- Holds the bearing that locates a worm in a camera head's drive.
- Datum: the bracket's outer face and the worm axis.
- The bearing's flange, 22 mm across and 1.5 mm thick, lies on that face. Its outer ring is 19 mm, its inner ring 10.2 mm.
- Thrust on the worm: up to 240 N, also outward from the bracket. The bearing must have no end play.
- A pulley hub, 15.5 mm in diameter, turns on the axis from 2 mm off the face. Its M3 set screw, 5.2 mm off the face, must stay in reach. The pulley's 29 mm rim begins 8.5 mm off.
- Two motor screws with 7 mm washers sit 21.4 mm above the axis and 13 mm to each side, and shift by 0.6 mm.
- 240 a year.

No end play means that the screws have to squeeze the bearing's flange and nothing else. The recess is therefore 1.4 mm deep for a 1.5 mm flange, and the plate stands 0.1 mm off the bracket when tight.

A 17 mm hole lets the pulley hub turn with 0.75 mm all round, and leaves a lip that presses only on the outer ring's flange. The plate is 3.4 mm thick, so its face lies 3.5 mm off the bracket, just below the set screw. The lip keeps 2 mm.

Two M3 screws, 15 mm above and below the axis, take 120 N each. Their heads end 6.5 mm off the bracket, 2 mm short of the pulley's rim. The outline is 24 × 37 mm with 8 mm corners; square corners would foul the motor's washers.

The recess depth is what matters, so it is milled from 6061, then faced to thickness in soft jaws.

The model, in build123d:

```python
"""Bearing retainer. Its underside is z = 0, 0.1 mm off the bracket's outer face; z is the worm's axis and points away from the bracket."""

from build123d import *

NEAR_ARM = (-25, -19)
RETAINER, RETAINER_SCREWS = (24, 37, 3.4), [(0, -15), (0, 15)]
RETAINER_GAP = 0.1  # it stands off the bracket, so that its screws clamp the bearing's flange
PULLEY_AT = NEAR_ARM[0] - 1.5
CLEAR = {2: 2.4, 2.5: 2.9, 3: 3.4, 4: 4.5, 5: 5.5, 6: 6.6, 8: 9}
DOWN = (Align.CENTER, Align.CENTER, Align.MAX)
X, Y, Z = Vector(1, 0, 0), Vector(0, 1, 0), Vector(0, 0, 1)


def facing(origin, normal, x_way=None):
    """A place whose z looks along normal."""
    return Location(Plane(origin=origin, z_dir=normal, x_dir=x_way or (Y if abs(Vector(normal).X) > 0.99 else X)))


def on(place, points):
    return [place * Pos(*point) for point in points]


def drill(places, d, depth):
    with Locations(*places):
        Cylinder(d / 2, depth, align=DOWN, mode=Mode.SUBTRACT)


with BuildPart() as retainer:
    with BuildSketch():
        RectangleRounded(*RETAINER[:2], 8)
        Circle(8.5, mode=Mode.SUBTRACT)
    extrude(amount=RETAINER[2])
    drill([facing((0, 0, 0), -Z)], 22.2, NEAR_ARM[0] - PULLEY_AT - RETAINER_GAP)  # the F626's flange
    drill(on(Pos(0, 0, RETAINER[2]), RETAINER_SCREWS), CLEAR[3], RETAINER[2])

result = retainer.part
```
